Near the tail of a drone's fuselage a cross frame has to hold the block that joins the two tail panels. The block lies against the frame's aft face at x 1,530 and takes two M4 screws on the centre line, at z 376 and 400 above ground; the panels load it with up to 180 N vertically, and the engine behind pushes it forward with up to 100 N. The frame is glued inside a shell 113 mm wide between z 335.5 and 452.5, under a roof strip 24 wide and 1 thick; two battens of 6 x 14 run fore and aft along the walls at z 357, hoses and leads pass near z 355 and 428, and 60 frames are needed a year.

The loads are small and the edge has to take glue, so I cut the frame from 4 mm plywood by laser. The 180 N goes into the shell through the two straight sides. With the batten notches taken out, about 64 mm of each is left: 180 / (2 x 64 x 4) = 0.35 MPa in the glue.

The middle stays solid round the two 4.5 mm screw holes, where the joining block bears. Above and below it are two round-cornered windows, 68 x 24 and 80 x 23 mm, for the leads and hoses. Notches at the walls let the battens run through in one length, and a shallow notch at the top clears the roof strip. The outline stands off the shell by a 0.1 mm glue gap.

CAD program (build123d, mm):

```python
"""Tail frame. Its forward face is drawn at x = 0, and stands at x = 1526 in the fuselage; z is the height above ground."""

import math
from bisect import bisect
from itertools import accumulate
from build123d import *

BOND = 0.05
PLY, THICK_PLY = 4, 6
CLEAR = {2.2: 2.5, 2.9: 3.2, 3: 3.4, 4: 4.5, 5: 5.5, 6: 6.6}  # clearance holes
WALL = 1.5
CROWN = 3  # back and belly fall away from the centre seam, as draft
HALF_WIDTH, BELLY, BACK = 95, 241, 454
TAIL_HALF_WIDTH, TAIL_BELLY, TAIL_END = 58, 334, 1609
HULL = [  # x, half width, belly, back, upper and lower corner radius
    (0, 11, 286, 326, 9, 9),
    (4, 25, 273, 340, 21, 19),
    (18, 43, 259, 360, 35, 28),
    (58, 67, 247, 389, 46, 30),
    (110, 82, 243, 413, 48, 28),
    (170, 90, BELLY, 431, 44, 25),
    (260, 94, BELLY, 448, 34, 22),
    (380, HALF_WIDTH, BELLY, BACK, 26, 22),
    (1000, HALF_WIDTH, BELLY, BACK, 26, 22),
    (1115, HALF_WIDTH, 255, BACK, 26, 22),
    (1220, 88, 286, BACK, 26, 22),
    (1340, 71, 319, BACK, 25, 18),
    (1440, TAIL_HALF_WIDTH, TAIL_BELLY, BACK, 24, 14),
    (TAIL_END, TAIL_HALF_WIDTH, TAIL_BELLY, BACK, 24, 14),
]
SEAM_WIDTH, SEAM_THICK = 24, 1  # strips inside the seam, which both halves lap
BELLY_SCREWS_Z = 357
BATTEN_WIDTH = 14
TAIL_FRAME_X = 1526
TAIL = Pos(1368, 84, 424) * Rot(25, 0, 0)
TAIL_TUBE_X = 172
VEE_SCREWS_Z = (-9, 15)
X = Vector(1, 0, 0)
Y = Vector(0, 1, 0)


def sin(a):
    return math.sin(math.radians(a))


def cos(a):
    return math.cos(math.radians(a))


def tan(a):
    return math.tan(math.radians(a))


def point(frame, *at):
    return (frame * Pos(Vector(*at))).position


def way(frame, *to):
    return point(frame, *to) - frame.position


def chain(*runs):
    """A closed wire of runs: three points are an arc, two a line, one a corner; lines bridge the gaps."""
    runs, edges = [[Vector(p) for p in run] for run in runs], []
    for run, after in zip(runs, runs[1:] + runs[:1]):
        if len(run) > 1:
            edges.append(Edge.make_three_point_arc(*run) if len(run) == 3 else Edge.make_line(*run))
        if (after[0] - run[-1]).length > 1e-6:
            edges.append(Edge.make_line(run[-1], after[0]))
    return Wire(edges)


def block(x, y, z):
    return Solid.make_box(x[1] - x[0], y[1] - y[0], z[1] - z[0], Plane((x[0], y[0], z[0])))


HULL_STEPS = [math.hypot(b[0] - a[0], 2 * max(abs(v - u) for u, v in zip(a[1:4], b[1:4]))) for a, b in zip(HULL, HULL[1:])]
HULL_RUN = [0, *accumulate(HULL_STEPS)]
HULL_RATES = [[(v - u) / h for u, v in zip(a, b)] for a, b, h in zip(HULL, HULL[1:], HULL_STEPS)]
HULL_SLOPES = [HULL_RATES[0], *([2 * p * q / (p + q) if p * q > 0 else 0 for p, q in zip(a, b)] for a, b in zip(HULL_RATES, HULL_RATES[1:])), HULL_RATES[-1]]


def hull_row(s, wall=0.0):
    """The row at run s along smooth curves through the rows, wall inside the outer face."""
    k = min(max(bisect(HULL_RUN, s) - 1, 0), len(HULL_STEPS) - 1)
    h = HULL_STEPS[k]
    t = (s - HULL_RUN[k]) / h
    ends = list(zip(HULL[k], HULL[k + 1], HULL_SLOPES[k], HULL_SLOPES[k + 1]))
    row = [(1 + 2 * t) * (1 - t) ** 2 * a + t * (1 - t) ** 2 * h * p + t * t * (3 - 2 * t) * b + t * t * (t - 1) * h * q for a, b, p, q in ends]
    rate = [6 * t * (1 - t) * (b - a) / h + (1 - t) * (1 - 3 * t) * p + t * (3 * t - 2) * q for a, b, p, q in ends]
    shift = wall * max(0, 1 - row[0] / 60) ** 2
    inner = [row[i] + rate[i] / rate[0] * shift + side * wall * math.hypot(1, rate[i] / rate[0]) for i, side in ((1, -1), (2, 1), (3, -1))]
    return (row[0] + shift, *inner, row[4] - wall, row[5] - wall)


def hull_at(x, wall=0.0):
    low, high = 0, HULL_RUN[-1]
    for _ in range(40):
        middle = (low + high) / 2
        low, high = (middle, high) if hull_row(middle, wall)[0] < x else (low, middle)
    return hull_row(low, wall)


def hull_wire(row, seam=None):
    """A section: whole, or its right half from y = seam."""
    x, half, belly, back, upper, lower = row
    top, bottom = back - (half - upper) * tan(CROWN) - upper / cos(CROWN), belly + (half - lower) * tan(CROWN) + lower / cos(CROWN)
    corner = lambda r, z, angles: [(x, half - r + r * cos(a), z + r * sin(a)) for a in angles]
    turn, y = 90 - CROWN, seam or 0
    side = [corner(upper, top, (turn, turn / 2, 0)), corner(lower, bottom, (0, -turn / 2, -turn))]
    other = [[(p[0], -p[1], p[2]) for p in run[::-1]] for run in side[::-1]] if seam is None else []
    return chain([(x, y, back - y * tan(CROWN))], *side, [(x, y, belly + y * tan(CROWN))], *other)


VEE_S = -TAIL.position.Y / way(TAIL, Y).Y  # where the two tail tubes' axes meet
VEE = Pos(point(TAIL, TAIL_TUBE_X, VEE_S, 0))
TIES_Z = [VEE.position.Z + z for z in VEE_SCREWS_Z]
SEAM_INSIDE = WALL + BOND + SEAM_THICK


def frame_face(x, thick=PLY, wall=WALL + 2 * BOND):
    """The largest section that a plate at x has room for, drawn at x = 0."""
    a, b = hull_at(x, wall), hull_at(x + thick, wall)
    return Face(hull_wire((0, min(a[1], b[1]), max(a[2], b[2]), min(a[3], b[3]), max(a[4], b[4]), max(a[5], b[5]))))


def frame(x, windows=(), slots=(), holes=(), thick=PLY, face=None, seams=()):
    """A cross frame. Windows (half width, bottom, top) have round corners, slots (y, z, width, height) square ones; seams are notches for the strips at the BACK and the BELLY."""
    middle = sum(hull_at(x)[2:4]) / 2
    with BuildPart() as plate:
        extrude(face or frame_face(x, thick), thick, dir=X)
        for z in seams:
            notch = block((0, thick), (-SEAM_WIDTH / 2 - 0.2, SEAM_WIDTH / 2 + 0.2), sorted((middle, z)))
            add(notch - Solid.extrude(frame_face(x, thick, SEAM_INSIDE + BOND), X * thick), mode=Mode.SUBTRACT)
        with BuildSketch(Plane.YZ):
            for half, bottom, top in windows:
                with Locations((0, (bottom + top) / 2)):
                    RectangleRounded(2 * half, top - bottom, min(14, (top - bottom) / 2 - 1))
            for y, z, width, height in slots:
                with Locations((y, z)):
                    Rectangle(width + 2 * BOND, height + 2 * BOND)
            for y, z, d in holes:
                with Locations((y, z)):
                    Circle(d / 2)
        extrude(amount=thick, mode=Mode.SUBTRACT)
    return plate.part


battens = [(side * (TAIL_HALF_WIDTH - WALL - THICK_PLY / 2), BELLY_SCREWS_Z, THICK_PLY + 0.4, BATTEN_WIDTH + 0.4) for side in (-1, 1)]

result = frame(TAIL_FRAME_X, [(40, 343, 366), (34, 418, 442)], battens, [(0, z, CLEAR[4]) for z in TIES_Z], seams=[BACK])
```
